This is the right-hand side member of a robot's thigh, 40 a year. Its inner face lies 47 mm from the leg's middle. Heights are from the knee axis, and depths from the line that joins knee and hip.

- Hip, at 290 mm: the joint drive's fixed end carries a 6805 bearing (37 × 7 mm), which starts 1 mm inboard of the inner face. The member turns on it.
- Knee crank: a block with a flat side, 62 to 100 mm up, from 22 mm in front to 20 mm behind.
- Two cross ribs, 12 mm thick and 40 mm high, centred at 126 and 196 mm.
- A light plastic cup covers the hip end from outside.

The rear cover's inner face starts 2.6 mm in front of the knee axis and slopes back at 17 degrees.

The knee's 180 N m peak is shared with an equal member on the left.

Everything that loads this member lies on one flat face, so it can be a plate: 8 mm 6061, cut by laser. The bearing seat and all holes are then machined in one set-up, which keeps hip and crank in line.

The hip end is a 66 mm round. Its seat, 37.02 mm wide and 6 mm deep, takes the bearing with retaining compound, and a 33 mm hole leaves a lip behind it.

Four M6 screws and two 6 mm dowels join it to the crank, so that the torque does not rest on friction alone. Below 121 mm the rear edge tapers to 14.5 mm behind the centre line, which keeps it about 1 mm inside the sloping cover.

Half the peak is 90 N m. At the upper row of M6 holes the plate is 55 mm wide, with a net modulus of about 3,400 mm³: 26 MPa. That leaves room for two windows, 36 mm wide, to save mass.

The model, in build123d:

```python
"""Thigh idler plate."""

from build123d import *

THIGH = 290
UP = Location()
DOWN = Rot(180, 0, 0)
PLUS_X = Rot(0, 90, 0)
MINUS_X = Rot(0, -90, 0)


def spots(face, xs, ys, zs):
    """Holes that look toward face, at each x, y and z."""
    return [Pos(x, y, z) * face for x in each(xs) for y in each(ys) for z in each(zs)]


def each(values):
    return values if isinstance(values, (tuple, list)) else (values,)


def both(size, middle=0):
    return middle - size, middle + size


def circle_of(d, count, z=0, start=0, face=UP):
    return [Rot(0, 0, start + 360 * k / count) * Pos(d / 2, 0, z) * face for k in range(count)]


def on(frame, places, lift=0):
    """The pattern carried into another frame, and lifted along its holes."""
    return [frame * place * Pos(0, 0, lift) for place in places]


CLEARANCE = {2: 2.4, 2.5: 2.9, 3: 3.4, 4: 4.5, 5: 5.5, 6: 6.6}
BOND = 0.02
SLIP = 0.03
PILOT_D = 40
OUTPUT_HOLES = circle_of(52, 8, start=22.5)
PLATE_X = 47
PLATE_T = 8
PLATE_HALF = 33
RIB_SCREW = 12
THIGH_RIBS = [(0, 126), (0, 196)]
CUP_SCREW = 26
CRANK_SCREWS = ((-14, 10), (70, 92))
CRANK_DOWELS = (CRANK_SCREWS[0], sum(CRANK_SCREWS[1]) / 2)
LOW, HIGH = (Align.CENTER, Align.CENTER, Align.MIN), (Align.CENTER, Align.CENTER, Align.MAX)
CUT = Mode.SUBTRACT


def outline(points, plane=Plane.XY, corner=fillet):
    """A closed sketch through (u, v) or (u, v, radius)."""
    with BuildSketch(plane) as sketch:
        with BuildLine():
            Polyline([p[:2] for p in points], close=True)
        make_face()
        for u, v, size in (p for p in points if len(p) > 2):
            corner(sketch.vertices().sort_by_distance((u, v, 0))[0], size)
    return sketch.sketch


def across(points, x0, x1, mode=Mode.ADD):
    """Extrudes a side view of (y, z) from x0 to x1."""
    extrude(outline(points, Plane.YZ.offset(x0)), x1 - x0, dir=(1, 0, 0), mode=mode)


def boss(places, d, height, mode=Mode.ADD):
    with Locations(*each(places)):
        Cylinder(d / 2, height, align=LOW, mode=mode)


def bore(places, d, depth, lead=0):
    """Plain holes, with a lead-in chamfer if they fit something."""
    with Locations(*each(places)):
        Cylinder(d / 2, depth, align=HIGH, mode=CUT)
        if lead:
            Cone(d / 2, d / 2 + lead, lead, align=HIGH, mode=CUT)


def rounded(width, depth, radius, plane=Plane.XY):
    with BuildSketch(plane) as sketch:
        RectangleRounded(width, depth, radius)
    return sketch.sketch


def rib_screws(ribs, face, x):
    return [p for y, z in ribs for p in spots(face, x, y, both(RIB_SCREW, z))]


def plate_face(side, z=0):
    """The outer face of a side plate, at a joint's axis."""
    return Pos(side * (PLATE_X + PLATE_T), 0, z) * (PLUS_X if side > 0 else MINUS_X)


def drive_end(side, z):
    """The left plate is bolted to the drive's output; the right one rides on its end cap."""
    inside = plate_face(side, z) * Pos(0, 0, -PLATE_T) * DOWN
    if side > 0:
        bore(inside, PILOT_D, PLATE_T, lead=0.5)
        bore(on(plate_face(side, z), OUTPUT_HOLES), CLEARANCE[4], PLATE_T)
    else:
        bore(inside, 37 + BOND, 6, lead=0.5)
        bore(inside, 33, PLATE_T)


def windows(side, *spans):
    for z0, z1, width in spans:
        extrude(rounded(width, z1 - z0, 12, Plane.YZ.offset(side * PLATE_X).shift_origin((side * PLATE_X, 0, (z0 + z1) / 2))), PLATE_T, dir=(side, 0, 0), mode=CUT)


side = -1

w, face, x = PLATE_HALF, PLUS_X if side > 0 else MINUS_X, side * (PLATE_X + PLATE_T)
with BuildPart() as part:
    across([(-24, 60, 6), (14.5, 60, 6), (w, 121, 20), (w, THIGH), (-w, THIGH), (-w, 104, 20)], *sorted((side * PLATE_X, x)))
    boss(plate_face(side, THIGH) * DOWN, 2 * w, PLATE_T)
    drive_end(side, THIGH)
    bore(spots(face, x, both(CUP_SCREW), THIGH), 3, PLATE_T)
    bore(spots(face, x, *CRANK_SCREWS), CLEARANCE[6], PLATE_T)
    bore([p * DOWN for p in spots(face, side * PLATE_X, *CRANK_DOWELS)], 6 + SLIP, PLATE_T, lead=0.3)
    bore(rib_screws(THIGH_RIBS, face, x), CLEARANCE[5], PLATE_T)
    windows(side, (147, 175, 36), (218, 248, 36))

result = part.part
```
